- The eye end of a sighting compass: the user sees the target above and a magnified scale below at the same moment.
- Datum: its hinge axis, with the plate upright.
- Hinge: 2 mm slotted spring pin, whose friction holds the plate where it is set, in a fork 6.1 mm wide with its floor 2.1 mm below the axis. A flat level with the axis stops the plate upright. Folded down, it must lie against a face 2 mm from the axis.
- Prism unit: 15 mm wide, seated 4.75 mm from the axis on the case side, with two M1.6 threads 5.8 mm either side of centre, 5 mm up. Its view leaves at the same height, on the centre line. Above 7.5 mm it is slit for the target.
- Sighting wire: 80 mm ahead of the slit (84 mm from the axis), visible from 1.6 to 45 mm up. Targets lie 20 degrees up to 10 down.
- Folded, it may hang 22 mm.
- Outdoors; 300 a year.

Looking 10 degrees down past the lower end of the wire's opening needs an eye height of 1.6 + 80 x tan 10° = 15.7 mm. The plate is 19 mm high, and its slit runs out through the top, which meets this and still folds within 22 mm. The scale, 5 mm up, then needs a second glance.

The plate fills the space from 2.05 to 4.75 mm, so it is 2.7 mm thick. A 0.6 mm slit that deep would narrow the view, so a flute 3.6 mm wide and 1.8 mm deep faces the eye and leaves 0.9 mm to slit. Below, a 4 mm eye hole lies in a 5.5 mm cup of the same depth.

The 16 mm width covers the prism unit. Its two screws are countersunk in the eye side.

It is milled from brass bar with its 6 mm knuckle, and blackened to keep stray light from the eye. The square lower edge is the upright stop.

CAD program (FreeCAD, mm):

```python
"""Sight plate. Drawn upright, origin on the hinge pin."""

import FreeCAD as App
import Part
from FreeCAD import Vector

M16_CLEAR = 1.8
M16_HEAD = 3
KNUCKLE_R, KNUCKLE_W, LEAF_GAP, PIN_HOLE = 2, 6, 2.05, 2
REAR_W = 16
SIGHT_T = 2.7
SIGHT_L, EYE_Z, EYE_D, EYE_CUP, SLIT_W, FLUTE_W, FLUTE_DEEP = 19, 5, 4, 5.5, 0.6, 3.6, 1.8
HOLDER_SCREW_X = 5.8

X_AXIS = Vector(1, 0, 0)
INTO_LEAF = Vector(0, -1, 0)


def knuckle():
    """A leaf's knuckle about the x axis, with its web to the leaf at -y."""
    web = Part.makeBox(
        KNUCKLE_W, LEAF_GAP, KNUCKLE_R, Vector(-KNUCKLE_W / 2, -LEAF_GAP, 0)
    )
    pin = Part.makeCylinder(PIN_HOLE / 2, 2 * KNUCKLE_W, Vector(-KNUCKLE_W, 0, 0), X_AXIS)
    barrel = Part.makeCylinder(KNUCKLE_R, KNUCKLE_W, Vector(-KNUCKLE_W / 2, 0, 0), X_AXIS)
    return barrel.fuse(web).cut(pin)


def eye_and_slot(diameter, width, depth):
    """A round eye with a slot running up from its centre, cut from the hinge side."""
    eye = Part.makeCylinder(diameter / 2, depth, Vector(0, -LEAF_GAP, EYE_Z), INTO_LEAF)
    slot = Part.makeBox(
        width, depth, SIGHT_L, Vector(-width / 2, -LEAF_GAP - depth, EYE_Z)
    )
    return eye.fuse(slot)


sight = Part.makeBox(
    REAR_W, SIGHT_T, SIGHT_L, Vector(-REAR_W / 2, -LEAF_GAP - SIGHT_T, 0)
)
sight = sight.cut(eye_and_slot(EYE_D, SLIT_W, SIGHT_T))
sight = sight.cut(eye_and_slot(EYE_CUP, FLUTE_W, FLUTE_DEEP))
sight = sight.fuse(knuckle())

for s in (-1, 1):
    at = Vector(s * HOLDER_SCREW_X, -LEAF_GAP, EYE_Z)
    sight = sight.cut(Part.makeCylinder(M16_CLEAR / 2, SIGHT_T, at, INTO_LEAF))
    # 90 degree countersink: as deep as its radius
    sight = sight.cut(Part.makeCone(M16_HEAD / 2, 0, M16_HEAD / 2, at, INTO_LEAF))

result = sight.removeSplitter()
Part.show(result)
```
